- Hollow motor shaft of a geared robot joint, 800 rpm, about 1.6 N m at the peak. 40 a year.
- Datum: front face of the motor shield, z = 0, positive to the rear.
- Wave generator: 24 mm bore with a flat, z −10 to 1. It is bonded on.
- Ball bearings 25 × 32 × 4 at z 1 and 20.7. The front one takes the gear's thrust both ways.
- Magnet rotor: 50 mm bore, z 8.5 to 22.5, bonded.
- Brake disc: 19 mm bore with a flat, sliding, z 27 to 34. Encoder ring: 18 mm bore, z 34.5 to 38.7, pressed.
- A 15 mm cable tube passes through and turns at output speed. A bearing 15 × 21 × 4 in the shaft must centre it, and a seal 15 × 21 × 3 must keep the gear's grease from the brake.
- A fixed retainer ends at z 7.

All seats share one axis, so the shaft is a single turned piece. I use 7075: behind a high gear ratio every bit of rotor inertia counts, and steel would have nearly three times as much.

The rear bearing reaches into the magnet rotor, which keeps the motor short. A hub of 50 mm carries the magnets from z 8.5 to 19.7, with a rim in front as their stop. The front bearing sits between a 27 mm collar and the wave generator's hub. Its journal starts at z 1.2, so the hub presses on the ring and not on the shaft.

From the front a 21 mm bore takes seal and tube bearing, down to a shoulder at z 22. Behind it the bore is 16 mm, 0.5 mm clear of the tube all round.

Flats 0.5 mm deep drive generator and brake. They leave walls of about 1 mm, which see only 2 to 4 MPa from the motor's torque.

CAD program (OpenSCAD, mm):

```openscad
// Girdle rotor shaft.
// In its wide bore lie the lip seal that keeps the gear's grease from the brake,
// and the bearing that centres the cable tube.

$fn = 192;
eps = 0.01;

SHAFT_BORE = 16;
SHAFT_NOSE = 24;
SHAFT_TAIL = 19;
SHAFT_FLAT = 0.5;
ROTOR_BEARING = [25, 32, 4];
TUBE_BEARING = [15, 21, 4];
H7 = 0.03;  // a seat over, and a journal over, the bought part's size
K5 = 0.01;
FRONT_BEARING = 1;
ROTOR = [8.5, 22.5];
REAR_BEARING = 20.7;
TUBE_BEARING_Z = 18;
SHAFT_COLLAR = 27;
RETAINER_T = 2;
RETAINER_Z = FRONT_BEARING + ROTOR_BEARING[2];
CAP_FLOOR = 26.5;
BRAKE_L = 11;
RING_SEATS = [8, 12.5];
RING_BORES = [18, 14.5];

width = 10;  // of the circular spline
rotor_bore = 50;

// bonded, pressed, bonded, sliding, pressed
nose = SHAFT_NOSE - 0.04;
journal = ROTOR_BEARING[0] + K5;
hub = rotor_bore - 0.04;
tail = SHAFT_TAIL - 0.06;
ring = RING_BORES[0] + 0.03;

collar = SHAFT_COLLAR;
wide = TUBE_BEARING[1] + H7;
floor_z = TUBE_BEARING_Z + TUBE_BEARING[2];
step = FRONT_BEARING + 0.2;
web = RETAINER_Z + RETAINER_T + 0.5;
front = RETAINER_Z;
rear = REAR_BEARING + ROTOR_BEARING[2];
ring_z = CAP_FLOOR + RING_SEATS[0];
end = CAP_FLOOR + BRAKE_L + 1;

function corner(p) = [p[0] / 2, p[1]];
function along(a, b, size) = a + (b - a) / norm(b - a) * size;

// A third number at a corner chamfers it.
function cut_corners(points) = let (n = len(points)) [
    for (i = [0 : n - 1])
        let (p = points[i], here = corner(p))
        each len(p) == 3
            ? [for (j = [i + n - 1, i + 1]) along(here, corner(points[j % n]), p[2])]
            : [here]
];

// The section of a turned piece, as [diameter, z] or [diameter, z, chamfer].
module half_section(points) {
    polygon(cut_corners(points));
}

module rotor_shaft() {
    difference() {
        rotate_extrude()
            half_section([
                [wide, -width, 0.3], [nose, -width, 0.3],
                [nose, step], [journal, step, 0.2],
                [journal, front], [collar, front],
                [collar, web], [hub + 3, web],
                [hub + 3, ROTOR[0]], [hub, ROTOR[0]],
                [hub, REAR_BEARING - 1, 0.5], [collar, REAR_BEARING - 1],
                [collar, REAR_BEARING], [journal, REAR_BEARING],
                [journal, rear + 0.3, 0.3], [tail, rear + 0.3],
                [tail, ring_z], [ring, ring_z],
                [ring, end, 0.3], [SHAFT_BORE, end],
                [SHAFT_BORE, floor_z + 0.5], [wide - 2, floor_z + 0.5],
                [wide - 2, floor_z], [wide, floor_z]
            ]);

        // flats for the wave generator and the brake disc
        translate([nose / 2 - SHAFT_FLAT, -nose, step])
            mirror([0, 0, 1])
                cube([nose, 2 * nose, step + width + eps]);
        translate([tail / 2 - SHAFT_FLAT, -tail, CAP_FLOOR])
            cube([tail, 2 * tail, end - CAP_FLOOR + eps]);
    }
}

rotor_shaft();
```
